Job: hold one end of a ceramic tube on a steel end plate, centred on an M5 tie rod, and stop it turning. 8,000 a year.

Distances are from the plate's face and the rod's axis.
- The plate has a 5.5 mm hole on the axis and a 4.5 mm hole 20 mm from it.
- A 1 mm mica washer starts 3.5 mm from the plate; the tube starts at 4.5 mm. The washer's bore is 48.7 mm.
- Tube: bore 49 mm ±1 %, outside 60 mm. A notch 6 mm wide and 4 mm deep cuts its wall on the side opposite the plate's small hole; the washer is notched to match.
- A spring presses the tube toward the plate with 170 N.
- A nut of 8 mm across flats may stand on the axis.
- Air should still reach the bore.
- The tube is slid on from the front, by hand.

Three jobs, centring, spacing and keying, come out of one strip of 1 mm galvanised steel. At 8,000 a year a progressive die pays.

Two legs are bent up from the base. Up to 3.5 mm they are 35 mm wide, and these shoulders carry the tube through the mica. Beyond that they narrow to 22 mm prongs, which enter the bore by 9.5 mm with 0.4 mm of radial play. The bore's 1 % scatter takes up 0.25 mm of that. Chamfered tips help the tube on, and the open sides let air in.

Each leg carries 85 N, 1.5 mm outside the point where the base lies flat. That bends the 35 mm wide corner with 128 N·mm, or about 22 MPa, which is little for this steel.

A finger 5 mm wide stands in the tube's notch. On the other side a half-sheared pip, 4 mm across and 0.6 mm high, sits in the plate's small hole, so neither bracket nor tube can turn.

The part in CadQuery (millimetres):

```python
"""Centring bracket. Its prongs centre the bore and leave it open to the air; its shoulders bear on the tube's end."""

from math import sqrt
import cadquery as cq

THICK, THIN = 1.5, 1
CLEAR = {3: 3.4, 4: 4.5, 5: 5.5}  # clearance holes, ISO 273
CAGE_L = 512
PIP_DZ = 20
TUBE_D = 60
TUBE_L = 500
BORE = 49
MICA_T = 1
BRACKET_W, PRONG_W, PRONG_L, PRONG_LEAD, PRONG_PLAY = 35, 22, 14, 2, 0.4
BRACKET_Y = sqrt((BORE / 2 - PRONG_PLAY) ** 2 - (PRONG_W / 2) ** 2)
SHOULDER = (CAGE_L - TUBE_L) / 2 - THICK - MICA_T
SPINE_W, SPINE_L, PIP_D, PIP_H = 14, 60, 4, 0.6  # a pip keys the bracket to the end plate
FINGER_Y = 26
FINGER_W = 5
FINGER_L = 8
FINGER_ROOT, FINGER_WINDOW = FINGER_Y + 1.5 * THIN, (FINGER_W + 3, FINGER_L + 2)
UP = (True, True, False)

m = THIN / 2

inside = (
    cq.Workplane(origin=(0, 0, THIN))
    .box(2 * (BRACKET_Y - THIN), BRACKET_W, PRONG_L, centered=UP)
    .edges("|Y and <Z")
    .fillet(THIN)
)
shoulders = (
    cq.Workplane(origin=(0, 0, SHOULDER))
    .rarray(1, BRACKET_W + PRONG_W, 1, 2)
    .box(TUBE_D, BRACKET_W, PRONG_L, centered=UP)
)
window = cq.Workplane(origin=(0, -FINGER_ROOT, 0)).box(*FINGER_WINDOW, THIN, centered=(True, False, False))
finger = (
    cq.Workplane("YZ")
    .moveTo(-SPINE_L / 2, 0)
    .lineTo(-FINGER_ROOT, 0)
    .tangentArcPoint((-FINGER_Y + m, 2 * THIN), relative=False)
    .lineTo(-FINGER_Y + m, FINGER_L)
    .lineTo(-FINGER_Y - m, FINGER_L)
    .lineTo(-FINGER_Y - m, 2 * THIN)
    .tangentArcPoint((-FINGER_ROOT, THIN), relative=False)
    .lineTo(-SPINE_L / 2, THIN)
    .close()
    .extrude(FINGER_W / 2, both=True)
)
pip = cq.Workplane(origin=(0, PIP_DZ, 0)).circle(PIP_D / 2).extrude(-PIP_H)

bracket = (
    cq.Workplane()
    .box(2 * BRACKET_Y, BRACKET_W, PRONG_L, centered=UP)
    .edges("|Y and <Z")
    .fillet(2 * THIN)
    .cut(inside)
    .cut(shoulders)
    .edges("|X and >Z")
    .chamfer(PRONG_LEAD)
    .union(cq.Workplane().box(SPINE_W, SPINE_L, THIN, centered=UP))
    .cut(window)
    .union(finger)
    .union(pip)  # half sheared
    .cut(pip.translate((0, 0, THIN)))
    .cut(cq.Workplane().circle(CLEAR[5] / 2).extrude(THIN))
)

result = bracket
```
